A small servo's middle body aligns its motor and gears. Measure from its centre and the servo's underside. It spans z 3.2 to 24.7 between two covers and must pass a 41 × 21 mm opening; four 2 mm screws run through at x ±17.7, y ±7.6. A motor 17 mm across, with a 4.4 mm front boss, has its face at x 10, z 20.1; its 3.6 mm pinion ends at z 24.3 and drives a gear of 7.8 mm radius at x 1, z 22.6 to 23.5. Steel gear pins of 1.5 mm stand at x 1 and 10, with thrust seats at z 22.55 and 27.95; a gear hollowed to 3.5 mm radius turns round the second from z 24.05. An acetal output gear with a 5.4 mm bore turns at x -10 on a seat at z 24.0, pressing sideways on the bearing in its bore with 59 N; a sensor's 3.4 mm neck enters from below. A control board of 34.8 × 15.8 mm, its corners notched to stay 3.6 mm from the screws' axes, lies behind the motor, its upper face at z 4.1. A lead grommet needs 3.4 mm of height above z 4.0 at the -x end. It sees -20 to 60 °C; 200,000 a year.

One moulding has to hold the motor, both pins and the output bearing, so their spacing comes from one tool. I use PA6-GF30 for stiffness at 60 °C, injection moulded and cored from above and below, with a 1.2 mm deck between the two rooms. The screw holes taper from both ends and meet midway.

The end pin stands directly above the motor pinion. A hollow tower therefore surrounds the pinion, is cut open towards the first gear, and carries that pin on a post. The pin bores are 1.49 mm, a 0.01 mm press, and 2.15 and 2.55 mm deep.

The output boss is 5.28 mm across, which leaves 0.12 mm of play, and is hollow for the sensor's neck. The motor centres in a 4.42 mm bore; four ribs, each reaching 0.04 mm into the can's outline, crush to grip it without glue. Outside, the case is 40.4 × 20.2 mm at its foot.

The model, in CadQuery:

```python
"""Middle case."""

import math
import cadquery as cq

CASE_L, CASE_W, CASE_R = 40, 19.8, 1  # at the seam under the top case
DRAFT = 0.5
FOOT_Z = 3.2
SEAM_Z = 24.7
FLARE = (SEAM_Z - FOOT_Z) * math.tan(math.radians(DRAFT))
FOOT_L, FOOT_W = CASE_L + 2 * FLARE, CASE_W + 2 * FLARE
WALL = 1.2
TOP_WALL = 1.0
RIB = 0.9
FIT = 0.05
LEAD_IN, INNER_R = 0.3, 0.3
EDGE_R = 0.5
SCREW_X, SCREW_Y = 17.7, 7.6
SCREWS = [(sx * SCREW_X, sy * SCREW_Y) for sx in (-1, 1) for sy in (-1, 1)]
PASS_D = 2.1
POST_R = 2.05
RIM = 0.7
REBATE_Z = 4.0
WAIST_Z = (REBATE_Z + SEAM_Z) / 2  # where the two tapers of a screw hole meet
MODULE_1, PINION_1, WHEEL_1 = 0.3, 9, 51
MODULE_4, PINION_4, WHEEL_4 = 0.5, 12, 32
OUTPUT_X = -10
CENTRE_X = OUTPUT_X + MODULE_4 * (PINION_4 + WHEEL_4) / 2
MOTOR_X = CENTRE_X + MODULE_1 * (PINION_1 + WHEEL_1) / 2
THRUST = 0.05
GEAR_1_Z = 22.6
GEAR_2_Z = 24.05
OUTPUT_Z = 24.05
BELL_WALL = 1.1
BELL_H = 6.25
BELL_HUB_H = 1.2
PIN_D = 1.5
PIN_TOP_Z = 35.2
CENTRE_PIN_L = 14.8
END_PIN_L = 9.8
CENTRE_PIN_Z, END_PIN_Z = PIN_TOP_Z - CENTRE_PIN_L, PIN_TOP_Z - END_PIN_L
PIN_SEAT_D = PIN_D - 0.01
PIN_BOSS_R, PIN_LEAD_IN = 1.55, 0.2
CENTRE_SEAT_Z, END_SEAT_Z = GEAR_1_Z - THRUST, GEAR_2_Z + BELL_H - BELL_WALL - BELL_HUB_H - THRUST
LOWER_BORE_D = 5.4
LOWER_RUN = 0.12
BOSS_D = LOWER_BORE_D - LOWER_RUN
DECK_Z = 22.15
UNDER_DECK_Z = DECK_Z - WALL
LIP_T, LIP_H = 0.85, 0.9
SIDE_LIPS, END_LIP_L = ((POST_R - SCREW_X, -4), (6, SCREW_X - POST_R)), 2 * (SCREW_Y - POST_R)
BOSS_TOP_Z, BOSS_BASE_R = 26.9, 3.7
TOWER_R, TOWER_ROOM_Z, TOWER_TOP_Z, SHUT_OFF = 3.25, 24.7, 25.7, 3
WINDOW_R = 8.2
PARTITION_Z = 11
MOTOR_D = 17
MOTOR_L = 16
MOTOR_Z = 20.1
MOTOR_BOSS_D = 4.4
MOTOR_SEAT_D = MOTOR_BOSS_D + 0.02
CRUSH, CRUSH_R, CRUSH_Z, CRUSH_LEAD = 0.04, 0.5, 14, 2  # four crush ribs stand this far into the can
BOARD_TOP_Z = MOTOR_Z - MOTOR_L
BOARD_RESTS_X, REST_Y, BOARD_PLAY = (-12.5, -6, 6.5), 7, 0.15
POT_PLAY = 0.1
POT_BUSH_D = 3.4
POT_BUSH_H = 3
NECK_W = 5.8
NECK_H = 3.4
GROMMET_X = -FOOT_L / 2


def level(z):
    return cq.Workplane("XY", origin=(0, 0, z))


def rounded_rect(length, width, radius):
    return cq.Sketch().rect(length, width).vertices().fillet(radius).reset()


def notched_rect(length, width):
    """A rectangle with four notches, open to the corners, each at POST_R from its case screw."""
    reach = 12
    x, y = SCREW_X - POST_R, SCREW_Y - POST_R
    inner_corners = cq.selectors.BoxSelector((-x - 1, -y - 1, -1), (x + 1, y + 1, 1))
    return (
        cq.Sketch()
        .rect(length, width)
        .rarray(2 * x + reach, 2 * y + reach, 2, 2)
        .rect(reach, reach, mode="s")
        .reset()
        .vertices(inner_corners)
        .fillet(POST_R)
        .reset()
    )


def drafted(radius, height, angle=DRAFT):
    """What is left of a radius after this height of draft."""
    return radius - height * math.tan(math.radians(angle))


def turned(x, y, *outline):
    """A round body about the upright axis at x, y; its outline is (radius, z) from the bottom up."""
    points = [(0, outline[0][1]), *outline, (0, outline[-1][1])]
    return cq.Workplane("XZ", origin=(x, y, 0)).polyline(points).close().revolve(360, (0, 0, 0), (0, 1, 0))


def tower_room():
    """The room of the motor pinion inside the tower, with the lead-in of the motor seat."""
    radius, height = MOTOR_SEAT_D / 2, TOWER_ROOM_Z - DECK_Z
    return turned(
        MOTOR_X,
        0,
        (radius + LEAD_IN, MOTOR_Z),
        (radius, MOTOR_Z + LEAD_IN),
        (radius, DECK_Z),
        (drafted(radius, height, SHUT_OFF), TOWER_ROOM_Z),
    )


def grommet_notch():
    half_width, top_z = (NECK_W + 0.3) / 2, REBATE_Z + NECK_H
    half_top = drafted(half_width, top_z - FOOT_Z, SHUT_OFF)
    return (
        cq.Workplane("YZ", origin=(GROMMET_X, 0, 0))
        .polyline([(-half_width, FOOT_Z), (half_width, FOOT_Z), (half_top, top_z), (-half_top, top_z)])
        .close()
        .extrude(2 * WALL, both=True)
    )


lip_x, lip_y = CASE_L / 2 - TOP_WALL - FIT - LIP_T / 2, CASE_W / 2 - TOP_WALL - FIT - LIP_T / 2
pilot_r = POT_BUSH_D / 2 + POT_PLAY
partition_x = MOTOR_X - MOTOR_D / 2 - 0.1 - WALL / 2

case = (
    level(FOOT_Z)
    .placeSketch(rounded_rect(FOOT_L, FOOT_W, CASE_R + FLARE))
    .extrude(SEAM_Z - FOOT_Z, taper=DRAFT)
)

# room for motor and board, between four screw posts; rebate for the cover
room = (
    level(FOOT_Z)
    .placeSketch(notched_rect(FOOT_L - 2 * WALL, FOOT_W - 2 * WALL))
    .extrude(UNDER_DECK_Z - FOOT_Z, taper=DRAFT)
    .faces(">Z")
    .edges()
    .fillet(INNER_R)
)
rebate = (
    level(FOOT_Z)
    .placeSketch(rounded_rect(FOOT_L - 2 * RIM, FOOT_W - 2 * RIM, EDGE_R))
    .extrude(REBATE_Z - FOOT_Z)
)
case = case.cut(room).cut(rebate)
mouth = drafted(PASS_D / 2, REBATE_Z - WAIST_Z)
for x, y in SCREWS:
    case = case.cut(turned(x, y, (mouth, REBATE_Z), (PASS_D / 2, WAIST_Z), (mouth, SEAM_Z)))

# notch for the grommet
case = case.cut(grommet_notch())

# gear deck, with the lips that locate the top case
case = case.cut(
    level(DECK_Z)
    .placeSketch(notched_rect(CASE_L - 2 * WALL, CASE_W - 2 * WALL))
    .extrude(SEAM_Z - DECK_Z)
)
lip_height = SEAM_Z + LIP_H - DECK_Z
for x0, x1 in SIDE_LIPS:
    case = case.union(
        level(DECK_Z)
        .pushPoints([((x0 + x1) / 2, -lip_y), ((x0 + x1) / 2, lip_y)])
        .rect(x1 - x0, LIP_T)
        .extrude(lip_height)
    )
case = case.union(
    level(DECK_Z).pushPoints([(-lip_x, 0), (lip_x, 0)]).rect(LIP_T, END_LIP_L).extrude(lip_height)
)
case = (
    case.edges(">Z")
    .filter(lambda e: abs(e.Center().x) > lip_x + 0.1 or abs(e.Center().y) > lip_y + 0.1)
    .chamfer(LEAD_IN)
)

# hollow boss under the output gear, with its thrust shoulder and ribs
shoulder_height = OUTPUT_Z - THRUST - DECK_Z
shoulder = (
    level(DECK_Z)
    .moveTo(OUTPUT_X, 0)
    .circle(BOSS_BASE_R)
    .extrude(shoulder_height)
    .cut(level(DECK_Z).moveTo(CENTRE_X, 0).circle(WINDOW_R + 0.6).extrude(shoulder_height))
)
boss = turned(
    OUTPUT_X,
    0,
    (BOSS_D / 2, DECK_Z),
    (BOSS_D / 2, BOSS_TOP_Z - LEAD_IN),
    (BOSS_D / 2 - LEAD_IN, BOSS_TOP_Z),
)
case = (
    case.union(shoulder)
    .union(level(DECK_Z).moveTo(OUTPUT_X, 0).rect(RIB, 2 * lip_y).extrude(RIB))
    .union(boss)
    .cut(
        turned(
            OUTPUT_X,
            0,
            (drafted(pilot_r, -POT_BUSH_H), UNDER_DECK_Z),
            (drafted(pilot_r, BOSS_TOP_Z - UNDER_DECK_Z - POT_BUSH_H), BOSS_TOP_Z),
        )
    )
    .cut(turned(OUTPUT_X, 0, (pilot_r + 2 * LEAD_IN, UNDER_DECK_Z), (pilot_r, UNDER_DECK_Z + 2 * LEAD_IN)))
)

# tower over the motor pinion: open toward gear 1, it carries the end pin
tower_height = TOWER_TOP_Z - DECK_Z
tower = (
    turned(MOTOR_X, 0, (TOWER_R, DECK_Z), (drafted(TOWER_R, tower_height, 1), TOWER_TOP_Z))
    .cut(turned(CENTRE_X, 0, (WINDOW_R, DECK_Z), (drafted(WINDOW_R, -tower_height, 1), TOWER_TOP_Z)))
    .union(
        turned(
            MOTOR_X,
            0,
            (PIN_BOSS_R, TOWER_ROOM_Z),
            (drafted(PIN_BOSS_R, END_SEAT_Z - TOWER_ROOM_Z), END_SEAT_Z),
        )
    )
)
case = case.union(tower)

# motor seat, partition, and four crush ribs that grip the can
case = (
    case.union(level(MOTOR_Z).moveTo(MOTOR_X, 0).circle(TOWER_R).extrude(UNDER_DECK_Z - MOTOR_Z))
    .union(level(MOTOR_Z).moveTo(MOTOR_X, 0).rect(RIB, CASE_W - WALL).extrude(UNDER_DECK_Z - MOTOR_Z))
    .cut(tower_room())
    .union(
        level(UNDER_DECK_Z)
        .moveTo(partition_x, 0)
        .rect(WALL, CASE_W - WALL)
        .extrude(PARTITION_Z - UNDER_DECK_Z, taper=DRAFT)
    )
)
crush_reach = MOTOR_D / 2 - CRUSH + CRUSH_R
for dx, dy in ((1, 0), (0, 1), (-1, 0), (0, -1)):
    case = case.union(
        turned(
            MOTOR_X + dx * crush_reach,
            dy * crush_reach,
            (CRUSH_R / 10, CRUSH_Z - CRUSH_LEAD),
            (CRUSH_R, CRUSH_Z),
            (CRUSH_R, UNDER_DECK_Z),
        )
    )

# blind seats of the gear pins
case = case.union(
    level(MOTOR_Z).moveTo(CENTRE_X, 0).circle(PIN_BOSS_R).extrude(CENTRE_SEAT_Z - MOTOR_Z)
)
for x, floor, mouth in ((CENTRE_X, CENTRE_PIN_Z, CENTRE_SEAT_Z), (MOTOR_X, END_PIN_Z, END_SEAT_Z)):
    case = case.cut(
        turned(
            x,
            0,
            (PIN_SEAT_D / 2, floor),
            (PIN_SEAT_D / 2, mouth - PIN_LEAD_IN),
            (PIN_SEAT_D / 2 + PIN_LEAD_IN, mouth),
        )
    )

# two ribs that steady the board
rest_y0, rest_y1 = REST_Y - 0.2, (CASE_W - WALL) / 2
case = case.union(
    level(UNDER_DECK_Z)
    .pushPoints([(BOARD_RESTS_X[0], side * (rest_y0 + rest_y1) / 2) for side in (-1, 1)])
    .rect(WALL, rest_y1 - rest_y0)
    .extrude(BOARD_TOP_Z + BOARD_PLAY - UNDER_DECK_Z, taper=DRAFT)
)

result = case
```
